- Last stop for a carriage that overruns its limit switches.
- Datum: floor of the round seat in the carriage, z = 0.
- Seat: 29.5 mm in diameter, 3 mm deep; it must hold the piece without glue. Beyond it is a gap 36 mm wide, up to the carriage's end at z = 9.
- The piece strikes a flat metal face with a 20 mm hole in its middle. Contact must begin 4 mm before the carriage's end would meet that face.
- A 16 mm screw turns through the centre.
- Energy to absorb: 10.4 J, rarely.
- Grease, 10 to 40 °C.
- Two on each axis, 3,000 a year.

Contact 4 mm early fixes the length at 9 + 4 = 13 mm. A plain ring does the rest, sawn from polyurethane tube of 92 Shore A with no mould.

The outside is 30 mm, so the 29.5 mm seat grips it. The 20 mm bore leaves 2 mm round the screw and matches the hole in the struck face, so the whole ring lands on metal.

Stopping 10.4 J in 4 mm takes a mean force of 2,600 N, which is 6.6 MPa over the ring's 393 mm². The 10 mm outside the seat shortens by 40%, and the wide gap lets it bulge. I estimate that it absorbs 12 J before metal meets. The margin is small, so it needs an impact test.

The part in CadQuery (millimetres):

```python
"""Buffer."""

import cadquery as cq

LENGTH = 425
CENTRES = 85
STROKE = 250
OVERTRAVEL = 10
CARRIAGE_L = 62
BUFFER_D = 30
BUFFER_BORE = 20
BUFFER_SEAT = 3
BUFFER_ROOM = (6, 36)
BUFFER_X = CARRIAGE_L / 2 - BUFFER_ROOM[0] - BUFFER_SEAT
BUFFER_L = (LENGTH - CENTRES - STROKE) / 2 - OVERTRAVEL - BUFFER_X

result = (
    cq.Workplane("XY")
    .circle(BUFFER_D / 2)
    .circle(BUFFER_BORE / 2)
    .extrude(BUFFER_L)
)
```
